- Cross shaft of a robot's rack lift. A chain turns it by half a turn at 7.5 rpm, and a crank at each end raises the deck. Two per robot, 600 a year.
- Datum: middle of the shaft; x along it, mm.
- Ball bearings 20 × 42 × 12: inner faces at x ±86. Their housings hold them from outside, so the shaft must hold them from inside.
- Cranks: 15 wide, 18 mm bore, from x ±112 to ±127, each with a key 6 × 6 × 14. Both must point the same way.
- Sprocket: 25 mm bore, key 8 × 7. Its hub covers x −65 to −37 on one shaft and −80 to −52 on the other; one drawing should serve both.
- Loads: up to 980 N at x ±133.8 on a 30 mm throw; chain pull 1.3 kN.

The shaft steps down from the middle outward: 25 mm for the sprocket, 20 for the bearings, 18 for the cranks. Each part slides on from its end, and the 25 mm shoulders at x ±86 hold the bearings from inside. It is turned from C45, and its seats are ground in line.

The weakest section is the keyed crank seat, counted as 14.5 mm across. There 980 N acts at 21.8 mm: 21.4 N m / 299 mm³ = 71 MPa in bending. The torque of 29 N m adds 49 MPa of shear. Together that is about 111 MPa, well within C45.

All keyways are milled in one set-up on the same side, so the cranks agree. The sprocket's keyway is 40 mm long, from x −80 to −40, and serves either chain line. Beyond the bearing the journal is relieved by 0.1 mm in radius, so the bearing slides easily up to its seat.

The part in FreeCAD (millimetres):

```python
"""Crank shaft. Lies along x, with its keyways up."""

import FreeCAD as App
import Part
from FreeCAD import Vector

LEAD_IN = 0.5
SHAFT_D = 25
JOURNAL_D = 20
CRANK_SEAT_D = 18
BEARING_X = 86
BEARING_W = 12
CRANK_X = 112
CRANK_T = 15
CRANK_KEY, SPROCKET_KEY, SPROCKET_KEY_X = (6, 6, 14, 3.5), (8, 7, 40, 4), -60  # DIN 6885: width, height, length, depth in the shaft
SHAFT_END = CRANK_X + CRANK_T
SIDES = (1, -1)  # the robot's left and right


def symmetric(points):
    """A half outline with its mirror image."""
    return points + [(-u, v) for u, v in points[::-1]]


def shaft_profile():
    """Half of the crank shaft from its middle out, as (radius, x). The journal is k6; the crank seat has 0.02 of play."""
    body, journal, seat, c, step = SHAFT_D / 2 - 0.01, JOURNAL_D / 2 + 0.004, CRANK_SEAT_D / 2 - 0.01, LEAD_IN, BEARING_X + BEARING_W + 1
    return [(body, 0), (body, BEARING_X - c), (body - c, BEARING_X), (journal, BEARING_X), (journal, step), (journal - 0.1, step + 1), (journal - 0.1, CRANK_X),
            (seat, CRANK_X), (seat, SHAFT_END - c), (seat - c, SHAFT_END)]


def slot(x, z, length, width):
    """Face of a slot along x, centred on x at height z."""
    r = width / 2
    a, b = x - length / 2 + r, x + length / 2 - r
    return Part.Face(Part.Wire([
        Part.LineSegment(Vector(a, -r, z), Vector(b, -r, z)).toShape(),
        Part.Arc(Vector(b, -r, z), Vector(b + r, 0, z), Vector(b, r, z)).toShape(),
        Part.LineSegment(Vector(b, r, z), Vector(a, r, z)).toShape(),
        Part.Arc(Vector(a, r, z), Vector(a - r, 0, z), Vector(a, -r, z)).toShape(),
    ]))


KEYWAYS = [(SPROCKET_KEY_X, SHAFT_D, SPROCKET_KEY)] + [(s * (CRANK_X + CRANK_T / 2), CRANK_SEAT_D, CRANK_KEY) for s in SIDES]

half = [(x, r) for r, x in shaft_profile()[1:]]
outline = [Vector(x, 0, r) for x, r in symmetric(half + [(SHAFT_END, 0)])]
profile = Part.Face(Part.makePolygon(outline + outline[:1]))
shaft = profile.revolve(Vector(0, 0, 0), Vector(1, 0, 0), 360)
for x, d, (width, height, length, depth) in KEYWAYS:
    shaft = shaft.cut(slot(x, d / 2 - depth, length, width).extrude(Vector(0, 0, height)))

result = shaft
Part.show(result)
```
